- Needed: 300,000 a year, to close the battery bay in the belly of a toy quadcopter. It stays on the toy when open.
- Datum: floor and body centre, y toward the tail.
- Opening: x ±14.5, from y -16.2 to the tail at y 35; belly at z 30.5 in the middle; a ledge at z 47 overhangs the tail end.
- Front tracks in both side walls: y -16 to -9.5, z 31.9 to 34.05, out to x ±16.5. They are open below as far as x ±15.5.
- Rear shelves: z 31.9, y 7.1 to 11.6. Behind them are ways in, y 11.6 to 17.8, out to x ±16.3. A tooth hangs down to z 41 at the front of each.
- Stops: a rib at each side wall, from x ±10.5 to the wall, y 26.85 to 28, hangs down to z 34.05. The pair stops the battery, and the door as it swings in.
- Battery, 25 x 42 mm and 15 g, rests on it at z 35.3.
- On a sister model with the same door, a 10 g camera takes screws at x ±9.7, y 19, seat z 29.2.
- Opened by thumb with 10 N at most, many times.

The tracks allow a slide of 4.5 mm and then a swing, so the door needs pivots in front and hooks behind. I mould it in ABS with a 1 mm wall, 28.2 mm wide in the 29 mm opening. The 1.94 mm pivots spring into their tracks when the door is bowed.

Shut, the hooks lie on the rear shelves and the tail end sits under the ledge. Pushed back, the hooks reach the ways in and the door swings down.

Two posts, 3.4 x 1.2 mm, click past the teeth with 0.35 mm of bite. Their flanks are 30 degrees for shutting and 42 for holding. I estimate 5 to 8 N to open, still to be tested. A cross rib ties the posts' roots, so that they bend and not the door.

Two long ribs carry the battery at z 35.2. Outside are a thumb ramp, an arrow and two bosses with 1.6 mm holes for the camera. The arrow points to the tail, the way the door opens. Pointed at the nose, it would have the thumb push the shut door against the front ends of its tracks.

CAD program (build123d, mm):

```python
"""Battery door. Pushed back over its two clicks with 5 to 8 N, it frees its hooks and swings down on its pivots.
Swung in, with the clicks unbent, it stops on its rear rails with hooks and lip in line for the slide home."""

import functools
import math
from bisect import bisect
from itertools import accumulate
from build123d import *

ARMS = (225, 315, 45, 135)  # front right, front left, rear left, rear right
SEAM_Z = 48
WALL = 0.9
DRAFT = 0.6
SECTIONS = [(24.8, 24.8, 0, 9, 7.7, 1.1), (30, 20.3, 16, 9, 7.6, 1.1), (37, 16.8, 31, 8.5, 7.2, 1), (50, 14.3, 48, 8, 6.8, 0.9),
            (70, 11.3, 68, 8, 6.5, 0.7), (88, 8.9, 87, 6.5, 6, 0.5), (95, 8.4, 95, 6, 5.7, 0.4), (102, 10, 103, 6, 5.5, 0.3),
            (109, 12.6, 109.5, 5.5, 5.5, 0.3), (117, 13.7, 113, 5, 5.5, 0.3), (126, 11, 115, 5.5, 5.5, 0.3),
            (130.6, 5.8, 116, 6, 5.5, 0.3), (132, 0, 116.8, 6.2, 5.5, 0.3)]
STATIONS = 28
BELLY = [(0, 30.5), (36, 31.1), (53, 31.9), (66, 35.2), (95, 38.5), (110, 38.9), (135, 39)]  # radius, height
BACK = [(0, 65.5), (26, 64.3), (45, 61.8), (65, 58.6), (85, 55.8), (100, 55), (135, 55)]
DIMPLE_DEPTH = 0.25
DOOR_DIMPLE_Y = 24.7
DOOR_DIMPLE_D = 2.6
CLEAR_D = 1.6
FLOOR = 1  # thickness of the ledge over the door's tail end
BAY_HALF = 14.5
BAY_FRONT = -16.2
LEDGE_Z = SEAM_Z - FLOOR
DOOR_WALL = 1
DOOR_GAP = 0.2
DOOR_SLIDE = 4.5
TRACK_Z = 31.9
PIVOT_Y, PIVOT_D, PIVOT_X = -15, 2, 16.3
PIVOT_Z = TRACK_Z + PIVOT_D / 2 + 0.05
HOOK_Y, HOOK_L, HOOK_X = 9.4, 3.8, 15.9
HOOK_T, HOOK_LEAD_IN = 1.05, (1.2, 0.55)
TOOTH_Z = 41
CLICK_Y = 11
CLICK_W = 3.4
CLICK_T = 1.2
CLICK_Z = 42.2
CLICK_BITE = 0.35
CLICK_CREST, CLICK_FLANKS = (11.05, 11.35), (30, 42)  # y of the crest, and the angles that shut and that hold
CLICK_TIE, CLICK_ROOT_Z = 1.1, 33.8  # a cross rib between the clicks' roots, so that they bend and not the door
RAIL_W = 1.5
RAIL_Z = PIVOT_Z + PIVOT_D / 2
LIP_LEAD_IN = 0.55
CELL_PLAY = 0.25
CELL_STOP_T = 1.15
CAMERA_BOSSES, CAMERA_BOSS_D, CAMERA_BOSS_Z = [(9.7, 19), (-9.7, 19)], 3.4, 29.2
RAMP_Y, RAMP_W, RAMP_Z = (-9.5, -0.5), 12, 29
RAMP_BAR, RAMP_BAR_Z = (9.4, 0.8), 29.9
ARROW = [(3, -14.4), (0, -11.2), (-3, -14.4)]  # points to the tail, the way the door opens
CELL = (25, 42, 8.5)
CELL_Y = 5.6
CELL_Z = 35.3
CELL_END = CELL_Y + CELL[1] / 2
ABOVE = (Align.CENTER, Align.CENTER, Align.MIN)


def tan(degrees):
    return math.tan(math.radians(degrees))


def turned(angle, u, v, *z):
    """A point of the arm at that angle, in the body's x and y."""
    a = math.radians(angle)
    return (u * math.cos(a) - v * math.sin(a), u * math.sin(a) + v * math.cos(a), *z)


def eased(table, x):
    """The value at x on a smooth curve through the table's pairs, which never overshoots them."""
    xs, ys = zip(*table)
    rates = [(b[1] - a[1]) / (b[0] - a[0]) for a, b in zip(table, table[1:])]
    slopes = [rates[0], *(2 * p * q / (p + q) if p * q > 0 else 0 for p, q in zip(rates, rates[1:])), rates[-1]]
    k = min(max(bisect(xs, x) - 1, 0), len(rates) - 1)
    step = xs[k + 1] - xs[k]
    t = (x - xs[k]) / step
    return ys[k] + t * t * (3 - 2 * t) * (ys[k + 1] - ys[k]) + t * (1 - t) * step * ((1 - t) * slopes[k] - t * slopes[k + 1])


def posts(places, d, end, root, draft=DRAFT, mode=Mode.ADD):
    """Round posts or holes, d across at the height end, that widen toward the height root."""
    radii = (d / 2, d / 2 + abs(root - end) * tan(draft))
    with Locations(*[(x, y, min(end, root)) for x, y in places]):
        if draft:
            Cone(*(radii if end < root else radii[::-1]), abs(root - end), align=ABOVE, mode=mode)
        else:
            Cylinder(d / 2, abs(root - end), align=ABOVE, mode=mode)


def rise(outline, root, end, draft=DRAFT, mode=Mode.ADD):
    """The outline, drawn at the height root, extruded to the height end and narrowing on the way."""
    faces = [face if (face.normal_at().Z > 0) == (end > root) else -face for face in (Pos(0, 0, root) * outline).faces()]
    extrude(faces, amount=abs(end - root), taper=draft, mode=mode)


def boxes(*spans):
    """A sketch of rectangles, each given as x0, x1, y0, y1."""
    with BuildSketch() as sketch:
        for x0, x1, y0, y1 in spans:
            with Locations(((x0 + x1) / 2, (y0 + y1) / 2)):
                Rectangle(abs(x1 - x0), abs(y1 - y0))
    return sketch.sketch


def left_and_right(x0, x1, y0, y1):
    return boxes((x0, x1, y0, y1), (-x0, -x1, y0, y1))


def slots(rows):
    """A sketch of round-ended slots, each given as x, y, length, width, angle."""
    with BuildSketch() as sketch:
        for x, y, length, width, angle in rows:
            with Locations((x, y)):
                SlotOverall(length, width, rotation=angle)
    return sketch.sketch


def dimple(at, d, side):
    """A shallow dish in a face that looks up (side 1) or down (-1)."""
    posts([at[:2]], d - 2 * DIMPLE_DEPTH, at[2] - side * DIMPLE_DEPTH, at[2] + side * DIMPLE_DEPTH, 45, Mode.SUBTRACT)


def four_arms(quarter):
    """A quarter of the body, with its arm along +x, repeated round the middle."""
    on_cut = lambda face: face.geom_type == GeomType.PLANE and all(abs(p.X - abs(p.Y)) < 1e-3 for p in face.vertices())
    faces = [face for face in quarter.faces() if not on_cut(face)]
    return Solid(Shell([face.rotate(Axis.Z, angle) for face in faces for angle in ARMS])).fix()


@functools.cache
def seam():
    """An eighth of the seam's outline, from the waist to the tip of a pod."""
    return Edge.make_spline([(u, v, 0) for u, v, *_ in SECTIONS], [turned(-45, 1, 0, 0), (0, -1, 0)], scale=False)


def seam_at(u):
    """The seam's point at u along the arm, and the way that points inward there."""
    share = min((k / 400 for k in range(401)), key=lambda s: abs((seam() @ s).X - u))
    return seam() @ share, (seam() % share).cross(Vector(0, 0, 1))


def skin_section(share, side, inset):
    """Flank and crown, from the seam to the middle of the arm, above (side 1) or below (-1), inset from the outside."""
    run = [0, *accumulate(math.dist(a[:2], b[:2]) for a, b in zip(SECTIONS, SECTIONS[1:]))]
    middle, lower, upper, crease = (eased([(s / run[-1], row[k]) for s, row in zip(run, SECTIONS)], share) for k in (2, 3, 4, 5))
    start = seam() @ share
    reach = Vector(middle, 0) - start
    way, flank = reach.normalized(), upper if side > 0 else lower
    square = way.dot((seam() % share).cross(Vector(0, 0, 1)))
    height = lambda s: side * (eased(BACK if side > 0 else BELLY, (start + way * s).length) - SEAM_Z)
    high, slope = height(flank), height(flank + 0.5) - height(flank - 0.5)
    if side > 0:  # a bowed flank that ends in a crease
        poles = [(0, 0), (0.09 * flank, 0.42 * high), (0.45 * flank, high - 0.55 * flank * crease), (flank, high)]
    else:  # a flank that rounds into the belly
        poles = [(0, 0), (0.08 * flank, 0.62 * high), (0.3 * flank, high - 0.7 * flank * slope), (flank, high)]
    legs = [Vector(b[0] - a[0], b[1] - a[1]).normalized() for a, b in zip(poles, poles[1:])] + [Vector(1, slope).normalized()]
    normals = [Vector(leg.Y, -leg.X) for leg in legs]
    shifts = [Vector(1 / normals[0].X, 0), *((a + b) / (1 + a.dot(b)) for a, b in zip(normals, normals[1:]))]
    poles = [(s + inset * shift.X / square, h + inset * shift.Y) for (s, h), shift in zip(poles, shifts)]
    edge, sunk = poles[-1][0], height(poles[-1][0]) - poles[-1][1]
    crown = [(s, height(s) - sunk) for s in (edge + (reach.length - edge) * k / 4 for k in range(5))]
    placed = lambda points: [start + way * s + Vector(0, 0, SEAM_Z + side * h) for s, h in points]
    return Wire([Edge.make_bezier(*placed(poles)), Edge.make_spline(placed(crown), parameters=[0, 0.25, 0.5, 0.75, 1])])


@functools.cache
def skin(side, inset=0.0):
    """One arm's quarter of the body, above or below the seam: a loft through the sections, and its mirror image."""
    shares = [0, 0.012, *(k / STATIONS for k in range(1, STATIONS)), 0.988, 1]
    sections = [skin_section(share, side, inset) for share in shares]
    half, waist = Shell.make_loft(sections).faces(), sections[0]
    middle = Vector(0, 0, SEAM_Z)
    rim = min((edge for face in half for edge in face.edges()), key=lambda edge: abs((edge @ 0.5).Z - SEAM_Z))
    half += [Face(Wire([*waist.edges(), Edge.make_line(waist @ 1, middle), Edge.make_line(middle, waist @ 0)]))]
    edge = [rim, Edge.make_line(middle, waist @ 0)]
    base = Face(Wire([*edge, *(e.mirror(Plane.XZ) for e in edge)]))
    return Solid(Shell([*half, *(face.mirror(Plane.XZ) for face in half), base])).fix()


def tail_wedge(z0, inset0, z1, inset1, reach):
    """A bevel along the tail: from inset0 inside the seam at z0 to inset1 at z1, and reach along y from there."""
    half = [turned(45, *tuple(seam_at(u)[0])[:2]) for u in TAIL_STATIONS]
    with BuildPart() as wedge:
        for z, inset in ((z0, inset0), (z1, inset1)):
            with BuildSketch(Plane.XY.offset(z)):
                with BuildLine():
                    tail = Spline(*[(x, y - inset) for x, y in [*half[::-1], *((-x, y) for x, y in half[1:])]])
                    Polyline(tail @ 1, ((tail @ 1).X, half[0][1] + reach), ((tail @ 0).X, half[0][1] + reach), tail @ 0)
                make_face()
        loft(ruled=True)
    return wedge.part


TAIL_STATIONS = (0, 27, 30, 33.5, 37.3)  # u of the seam, from the middle of the tail to the side of the bay
DOOR_DIMPLE = (0, DOOR_DIMPLE_Y, eased(BELLY, DOOR_DIMPLE_Y))
CELL_STOP = (CELL_END + CELL_PLAY, CELL_END + CELL_PLAY + CELL_STOP_T)
LOW = BELLY[0][1] - 2
DOOR_HALF = BAY_HALF - DOOR_GAP - 0.2

front, under = BAY_FRONT + DOOR_GAP, TRACK_Z + 0.05
with BuildPart() as inside:  # rails that carry pivots and hooks and that meet the stops, the ribs that hold the cell, and the clicks' tie
    for ends in ((front - 1, HOOK_Y - HOOK_L), (CELL_STOP[0] - DOOR_SLIDE - 0.2, CELL_STOP[1] + 0.2)):
        rise(left_and_right(DOOR_HALF - RAIL_W, DOOR_HALF + 1, *ends), LOW, RAIL_Z, 0)
    rise(left_and_right(DOOR_HALF - RAIL_W, DOOR_HALF + 1, HOOK_Y - HOOK_L, CLICK_Y + CLICK_W / 2 + 0.3), LOW, under + HOOK_T, 0)
    rise(left_and_right(6, 7.1, PIVOT_Y + 3, CELL_END + 0.5), LOW, CELL_Z - 0.1)
    rise(boxes((0.5 - DOOR_HALF, DOOR_HALF - 0.5, CLICK_Y - CLICK_TIE / 2, CLICK_Y + CLICK_TIE / 2)), LOW, CLICK_ROOT_Z)
with BuildPart() as room:
    add(four_arms(skin(-1, DOOR_WALL)))
    add(inside.part, mode=Mode.SUBTRACT)
with BuildPart() as door:
    add(four_arms(skin(-1)))
    rise(boxes((-DOOR_HALF, DOOR_HALF, front, 45)), LOW, LEDGE_Z - DOOR_GAP, 0, Mode.INTERSECT)
    with BuildPart():  # thumb ramp, arrow, and two bosses for the camera of the sister model
        for y, width, z in ((RAMP_Y[0], RAMP_W, RAMP_Z), (RAMP_Y[1], RAMP_W * 0.7, BELLY[0][1] - 0.4)):
            with BuildSketch(Plane.XZ.offset(-y)):
                with BuildLine():
                    bow = ThreePointArc((-width / 2, z + 0.25), (0, z), (width / 2, z + 0.25))
                    Polyline(bow @ 1, (width / 2 + 0.3, TRACK_Z), (-width / 2 - 0.3, TRACK_Z), bow @ 0)
                make_face()
        loft(ruled=True)
        with BuildSketch(Plane.XY.offset(BELLY[0][1] - 0.2)):
            Polygon(*ARROW, align=None)
        extrude(amount=WALL)
        rise(slots([(0, RAMP_Y[1] + RAMP_BAR[1] / 4, *RAMP_BAR, 0)]), RAMP_BAR_Z, BELLY[0][1] + WALL / 2, -3)
        posts(CAMERA_BOSSES, CAMERA_BOSS_D, CAMERA_BOSS_Z, TRACK_Z + 0.2, 3)
    add(room.part, mode=Mode.SUBTRACT)
    lip = LEDGE_Z - DOOR_GAP
    add(tail_wedge(lip - 2 * LIP_LEAD_IN, DOOR_WALL + LIP_LEAD_IN + 0.15, lip + 0.1, DOOR_WALL - LIP_LEAD_IN, -4), mode=Mode.SUBTRACT)  # lead-in under the ledge
    dimple(DOOR_DIMPLE, DOOR_DIMPLE_D, -1)
    posts(CAMERA_BOSSES, CLEAR_D, TRACK_Z + 1, LOW, 0, Mode.SUBTRACT)
    with BuildPart():  # pivots, hooks and clicks
        with Locations(((PIVOT_X + DOOR_HALF - 0.5) / 2, PIVOT_Y, PIVOT_Z)):
            Cylinder(PIVOT_D / 2 - 0.03, PIVOT_X - DOOR_HALF + 0.5, rotation=(0, 90, 0))
        chamfer(edges().group_by(Axis.X)[-1], 0.25)
        span = (HOOK_Y - HOOK_L / 2 + 0.1, HOOK_Y + HOOK_L / 2 - 0.1)
        ramp, lift = HOOK_LEAD_IN
        with BuildSketch(Plane.YZ.offset(DOOR_HALF - 0.5)):
            Polygon((span[0], under + lift), (span[0] + ramp, under), (span[1], under), (span[1], under + HOOK_T), (span[0], under + HOOK_T), align=None)
        extrude(amount=HOOK_X - DOOR_HALF + 0.5)
        with BuildPart():  # a click: a post with a ridge, whose top is bevelled
            rise(boxes((DOOR_HALF - CLICK_T - 0.02, DOOR_HALF - 0.02, CLICK_Y - CLICK_W / 2, CLICK_Y + CLICK_W / 2)), TRACK_Z - 0.7, CLICK_Z)
            crest, root = BAY_HALF - (TOOTH_Z - BELLY[0][1] + 1) * tan(DRAFT) + CLICK_BITE, DOOR_HALF - 0.25
            shut, hold = ((crest - root) / tan(angle) for angle in CLICK_FLANKS)
            with BuildSketch(mode=Mode.PRIVATE) as ridge:
                Polygon((root, CLICK_CREST[0] - shut), (crest, CLICK_CREST[0]), (crest, CLICK_CREST[1]), (root, CLICK_CREST[1] + hold), align=None)
            rise(ridge.sketch, CLICK_Z - 0.05, TRACK_Z + 0.7, -DRAFT)
            split(bisect_by=Plane((crest, 0, CLICK_Z - 0.6), z_dir=(-1, 0, -1)))
        mirror(about=Plane.YZ)

result = door.part
```
